A cleaning robot charges through two bare contacts on its rear wall, 40 mm apart and 56 above the floor, each carrying 1 A. Each one sits in a 2.98 mm hole through a 2.2 mm wall of PC-ABS plastic, which bows and leans a little and so keeps the head 0.25 mm off it at the hole. Each has a lead soldered on inside, and is met from outside by a sprung plunger 4.5 mm across that pushes with 1 N and may arrive 0.5 mm off centre. The place is damp and sees detergent, the robot docks several times a day, and 60,000 contacts are needed a year.

It has to conduct, take solder and stay put in plastic, which suits a small brass rivet shape. I head it cold from C260 wire, roll its knurl, drill its end for the lead and plate it with 3 µm of nickel against damp.

The head is 6 mm across, with a flat of 5.2 mm inside its rounded edge, so the 4.5 mm plunger can be 0.35 mm off centre and still land wholly on the flat. At the full 0.5 mm its rim hangs 0.15 mm over the rounding, and the rest still bears. It is 1.4 mm high with a rounded edge, so the plunger slides on without catching.

The shank is 3 mm thick, a press fit in the hole, and knurled just under the head, where the wall grips it. A smooth shank would grip by only 0.02 mm, less than a moulded hole's scatter of some 0.05 mm. The straight knurl, 3.1 mm across and 2.5 mm long from the head, bites by 0.12 mm, and still by 0.07 mm in a hole that is 0.05 mm too wide. Its valleys, 2.9 mm across, take up nearly half of the plastic that its ridges push aside; the rest widens the hole by some 0.02 mm, as a smooth shank would. At 7 mm long the shank leaves about 4.5 mm inside for the lead. One ampere through the 6 mm² of brass round its bore is no load worth speaking of.

The soldering iron is. Brass brings its heat to the wall in a second or so, at some 200 °C, and PC-ABS softens near 110 °C. So the lead is soldered on before the stud is pressed in, and goes through the hole ahead of it, before its plug is put on. For that the shank's end has a bore for the wire, 1.2 mm wide and 2.5 mm deep; the solder must not stand out past the shank.

The part in build123d (millimetres):

```python
"""Contact stud, with a knurl that the wall grips and a bore for the lead's wire. In the robot its z axis lies level and points out of the rear wall."""

import math
from build123d import *

def closed(runs):
    """The face inside runs of one point or of three (an arc), joined by lines."""
    edges = []
    for run, following in zip(runs, runs[1:] + runs[:1]):
        if len(run) == 3:
            edges.append(Edge.make_three_point_arc(*run))
        if (Vector(run[-1]) - Vector(following[0])).length > 1e-5:
            edges.append(Edge.make_line(run[-1], following[0]))
    face = Face(Wire(edges))
    return face if face.normal_at().Z > 0 else -face


def outline(*corners):
    """A polygon; a corner's third number is its radius."""
    runs = []
    for before, corner, after in zip(corners[-1:] + corners[:-1], corners, corners[1:] + corners[:1]):
        at, radius = Vector(*corner[:2]), corner[2] if len(corner) > 2 else 0
        a, b = ((Vector(*p[:2]) - at).normalized() for p in (before, after))
        half = math.radians(a.get_angle(b)) / 2
        runs.append([at + a * radius / math.tan(half), at + (a + b).normalized() * radius * (1 / math.sin(half) - 1), at + b * radius / math.tan(half)] if radius else [at])
    return closed(runs)


def headed(d, length, head, height):
    """A cold-headed pin; the head stands on z = 0 and the shank points down."""
    with BuildPart() as pin:
        revolve(Plane.XZ * outline((0, -length), (d / 2 - 0.3, -length), (d / 2, 0.3 - length), (d / 2, 0), (head / 2, 0), (head / 2, height, 0.4), (0, height)), Axis.Z)
    return pin.part


STUD = (3, 7, 6, 1.4)
KNURL, BORE = (3.1, 2.5, 24), (1.2, 2.5)  # the knurl's width, length and ridges; the bore's width and depth


def make_contact_stud():
    """The lead is soldered into the bore before the stud is pressed into the wall."""
    (d, length, *_), (crest, grip, ridges), (bore, depth) = STUD, KNURL, BORE
    radii = (d - crest / 2, crest / 2)  # rolling sinks the valleys as far as it raises the ridges
    teeth = outline(*[(radii[k % 2] * math.cos(math.pi * k / ridges), radii[k % 2] * math.sin(math.pi * k / ridges)) for k in range(2 * ridges)])
    skin = Pos(0, 0, -grip / 2) * (Cylinder(d / 2 + 0.1, grip) - Cylinder(d / 2 - 0.1, grip))  # the knurl takes its place
    return headed(*STUD) - skin + extrude(teeth, -grip) - Pos(0, 0, -length) * Cylinder(bore / 2, 2 * depth)


result = make_contact_stud()
```
